Two 40 mm ball screws in each machine need their far ends steadied: 24 supports a year. The motor end takes all thrust in normal work.

The datum is the screw's axis. The seat lies 38 mm below it, with M10 threads 42 mm to each side and 8 mm pins, standing 10 mm out, 24 mm to each side, all on one line across. The screw ends in a 6205 bearing (52 mm outside, 15 mm wide), whose near face is 4 mm inside the support's face. The screw grows 0.2 mm when warm. Its circlip must stay visible from outside.

Two buffers on M8 studs, 12 mm long, must meet a nut housing that reaches 75 mm to each side, 38 mm down and 50 mm up. Together they may take 15.3 kN. A cover band slides past 39.5 mm above the axis.

This support must hold the bearing radially, let it slide, and stop a runaway nut.

It is milled from C45 as a block 150 x 76 x 30 mm. Its top is 38 mm above the axis, 1.5 mm under the band, so the M10 heads are sunk 48 mm deep and leave 28 mm of grip. The 52 mm bore is 19.5 mm deep: 4 mm of recess, 15 mm of bearing and 0.5 mm for the screw's growth. A 47 mm hole goes on through, which leaves a shoulder and shows the circlip.

The buffers' threads are at ±60 mm, 23 mm above the axis, clear of the sunk screws. At 15.3 kN the block tries to tip over its edge: 15,300 x 61 / 15 / 2 = 31 kN on each screw. An M10 of class 8.8 yields at about 37 kN. Slip-fit holes, 13 mm deep, drop over the pins.

The model, in build123d:

```python
"""Feed tail support. The screw's axis is x = y = 0: z runs along it toward the motor, from the face on the nut's side, and y points up from the seat."""

from types import SimpleNamespace as Sizes
from build123d import *

RIGHT = (1, 0, 0)
REAR = (0, 1, 0)
FRONT = (0, -1, 0)
UP = (0, 0, 1)
ON = (Align.CENTER, Align.CENTER, Align.MIN)


def grid(xs, ys):
    return [(x, y) for x in xs for y in ys]


def pair(half, middle=0):
    return (middle - half, middle + half)


def row(count, pitch, middle=0):
    return [middle + (k - (count - 1) / 2) * pitch for k in range(count)]


CLEARANCE = {3: 3.4, 4: 4.5, 5: 5.5, 6: 6.6, 8: 9, 10: 11, 20: 23}
COUNTERBORE = {5: 9.5, 6: 11, 8: 14, 10: 18}
LEAD_IN = 0.5
SLIP = {8: 8.02, 10: 10.02, 16: 16.02}
DOWEL_ROOM = 13
FEED = Sizes(name="Feed", d=40, lead=10, journal=30, end=25, thrust=(62, 30), tail=(25, 52, 15), shoulder=52, locknut=(45, 20, 1.5),
             bracket=(145, 130, 150), window=(84, 45, 130), passage=76, bolt=10, bolts=grid(pair(58), (62, 112)), foot=25, bolt_l=40,
             cap=(96, 12), cap_circle=80, small=8, cap_l=25, nut=(63, 75), nut_flange=(93, 18, 70), nut_circle=78, nut_l=30,
             nut_bolt=8, nut_angles=[*row(4, 30), *row(4, 30, 180)],  # DIN 69051-5, hole pattern 2
             dowels=grid(pair(58), (87,)), support_dowels=pair(24),
             housing=(150, 38, 50, 80), carry=10, carries=grid(pair(55), pair(25)), support=(38, 38, 30), support_x=42, support_l=40,
             gap=51, buffer=(30, 50), buffers=grid(pair(60), (23,)), coupling=(68, 64), coupling_z=96, circlip=(23.9, 30, 1.2),
             motor=(130, 12, 190, 35), pilot=110, motor_circle=145, motor_bolt=8, motor_l=25, shaft=(24, 50))
TAIL_RECESS = 4
TAIL_FLOAT = 0.5  # room behind a tail bearing, as its screw grows 0.2 when warm


def seat(x, y, z, way=UP, across=None):
    """A place whose z points that way; on an upright face its y points up."""
    return Plane((x, y, z), across or (RIGHT if way[2] else Vector(UP).cross(Vector(way))), way).location


def block(xs, ys, zs, mode=Mode.ADD):
    with Locations((min(xs), min(ys), min(zs))):
        Box(*(abs(b - a) for a, b in (xs, ys, zs)), align=Align.MIN, mode=mode)


def rod(d, z0, z1, spots=((0, 0),), mode=Mode.ADD):
    with Locations(*[(x, y, min(z0, z1)) for x, y in spots]):
        Cylinder(d / 2, abs(z1 - z0), align=ON, mode=mode)


def bore(d, z0, z1, spots=((0, 0),)):
    rod(d, z0, z1, spots, Mode.SUBTRACT)


def holes(d, spots=((0, 0),)):
    with Locations(*spots):
        Hole(d / 2)


def drill(d, depth, points, way):
    """Holes into the face that looks that way."""
    with Locations(*[seat(*p, way) * Pos(0, 0, -depth) for p in points]):
        Cylinder(d / 2, depth, align=ON, mode=Mode.SUBTRACT)


def lead_in(part, d, z, size=LEAD_IN):
    """Chamfers the round edges of that diameter at that height."""
    chamfer([e for e in part.edges().filter_by(GeomType.CIRCLE) if abs(2 * e.radius - d) < 0.01 and abs(e.arc_center.Z - z) < 0.01], size)


def support_grip(k):
    return k.support_l - 12


k = FEED

under, over, t = k.support
with BuildPart() as support:
    block(pair(k.housing[0] / 2), (-under, over), (-t, 0))
    bore(k.tail[1], -TAIL_RECESS - k.tail[2] - TAIL_FLOAT, 0)
    holes(k.tail[1] - 5)
    lead_in(support, k.tail[1], 0)
    holes(k.small, k.buffers)
    tops = [(x, over, -t / 2) for x in pair(k.support_x)]
    drill(CLEARANCE[k.carry], under + over, tops, REAR)
    drill(COUNTERBORE[k.carry], under + over - support_grip(k), tops, REAR)
    drill(SLIP[8], DOWEL_ROOM, [(x, -under, -t / 2) for x in k.support_dowels], FRONT)

result = support.part
```
